Each slot of a servo motor's stator needs insulation between copper and steel. There are twelve slots, so 96,000 pieces a year.

Measured from the motor axis, a slot's two flanks run parallel to the neighbouring teeth, 3.75 mm off each tooth's centreline, with the teeth 30° apart. Measured along the tooth, the flanks are straight from 24.4 to the yoke at 41, where the corners have radius 0.5. The yoke side is two flats that meet in a radius of 3. The stack is 72.1 mm long, and the end discs have ledges 3 mm beyond each end that can hold the piece lengthways.

A needle winds 0.8 mm wire through the open mouth and pulls it against the flanks. The drive switches 400 V supply power, and the winding may reach 130 °C before it is shut off. Copper needs the space, so keep it thin.

A laminate of PET film and aramid paper, 0.25 mm thick, insulates well for its thickness and survives the wire's pull. It is class F, for 155 °C, which leaves 25 K above the shut-off temperature. A steel-rule die cuts the blank, which is then folded hot.

The piece is a U that lines both flanks and the yoke. It stays open toward the bore, so the needle's way is free. Its edges stop 24.4 mm out along the tooth, where the straight flank ends, so they do not ride up on the curve behind the tooth's shoe.

The outer corner radius is 0.55 mm against the slot's 0.5 mm, and the liner therefore lies on the flats without jamming in the corner.

At 78.1 mm it stands 3 mm out of the stack at both ends. That keeps the wire off the steel's edge, and the ledges stop it from sliding.

The model, in OpenSCAD:

```openscad
// Slot liner. Lines both flanks and the yoke of a slot, behind the shoes, and stands past the stack as far as the end discs' ledges.

$fn = 96;

TEETH = 12;
SHEET = 0.35;
SHEETS = 206;
STACK = SHEETS * SHEET;
TOOTH = 7.5;
SHOE = 23.9;
YOKE = 41;
SLOT_R = 0.5;
APEX_R = 3;
LINER = 0.25;
LINER_R = 0.3;
LINER_OUT = 3;
LINER_FROM = SHOE + SLOT_R;
COIL_STRAIGHT = STACK + 2 * LINER_OUT;

function slope(length, angle) = length * tan(angle);

function reversed(list) = [for (i = [len(list) - 1 : -1 : 0]) list[i]];

function unit(v) = v / norm(v);

// The points of an arc of radius r that rounds the corner b between a and c.
function rounded(a, b, c, r) =
    let (
        u = unit(a - b),
        v = unit(c - b),
        half = acos(u * v) / 2,
        centre = b + unit(u + v) * r / sin(half),
        start = b + u * r / tan(half) - centre,
        from = atan2(start.y, start.x),
        sweep = (180 - 2 * half) * sign(cross(v, u)),
        steps = ceil($fn * abs(sweep) / 360)
    )
    [for (i = [0 : steps])
        let (angle = from + sweep * i / steps)
        centre + r * [cos(angle), sin(angle)]];

// A closed outline through [x, y, corner radius], sharp where the radius is 0.
module outline(corners) {
    n = len(corners);
    xy = [for (c = corners) [c.x, c.y]];
    polygon([for (i = [0 : n - 1])
        each corners[i][2] > 0
            ? rounded(xy[(i + n - 1) % n], xy[i], xy[(i + 1) % n], corners[i][2])
            : [xy[i]]]);
}

function turned(x, y, angle) =
    [x * cos(angle) - y * sin(angle), x * sin(angle) + y * cos(angle)];

// The corners of a slot or its liner, between the tooth on +x and the next, from those of one side.
function both_sides(side, yoke, radius) = [
    each side,
    [yoke, slope(yoke, 180 / TEETH), radius],
    for (c = reversed(side)) [each turned(c.x, -c.y, 360 / TEETH), c[2]]
];

flank = TOOTH / 2;
inner_yoke = YOKE - LINER;
outside = both_sides([[LINER_FROM, flank, 0], [YOKE, flank, LINER_R + LINER]], YOKE, APEX_R);
inside = both_sides([[LINER_FROM, flank + LINER, 0], [inner_yoke, flank + LINER, LINER_R]], inner_yoke, APEX_R - LINER);

module liner() {
    linear_extrude(height = COIL_STRAIGHT, center = true)
        outline([each outside, each reversed(inside)]);
}

liner();
```
